The head of a small show robot is modelled on a pair of binoculars, and the barrel of its false hinge ends in a plain, flat face at the front. We want a neat round end piece there, like the head of a hinge pin. The face is 18 mm across, and the piece should leave a visible rim round itself. In the middle of the face is a hole 1.75 mm in diameter and 7 mm deep in nylon. Nothing turns and no load passes through, but children's fingers will pick at it, so it mustn't come loose or have a sharp edge. Ten heads are made each year.

This is trim, so it should cost next to nothing. I print it in PA12, where such a small disc fills a gap among larger parts, and paint it silver.

A diameter of 15 mm leaves a 1.5 mm rim of the barrel in view. The front edge has a 1 mm radius, for fingers and for the look of a pin's head.

The 1.75 mm hole suits a 2.2 mm tapping screw, which holds better than glue against picking and can be undone. Its head is 4.2 mm across and 1.8 mm high. A counterbore of 4.6 mm, 2.1 mm deep, hides it 0.3 mm below the surface. With 3.5 mm of thickness in all, 1.4 mm remain under the head. A 6.5 mm screw then reaches 5.1 mm into the barrel and stops short of the hole's end.

The part in CadQuery (millimetres):

```python
"""Hinge cap."""

import cadquery as cq

HINGE_CAP_D, HINGE_CAP_T = 15, 2.5

result = (
    cq.Workplane("XY")
    .circle(HINGE_CAP_D / 2)
    .extrude(-(HINGE_CAP_T + 1))
    .faces("<Z")
    .edges()
    .fillet(1)
    .faces("<Z")
    .workplane(origin=(0, 0, 0))
    .cboreHole(2.4, 4.6, HINGE_CAP_T + 1 - 1.4)
)
```
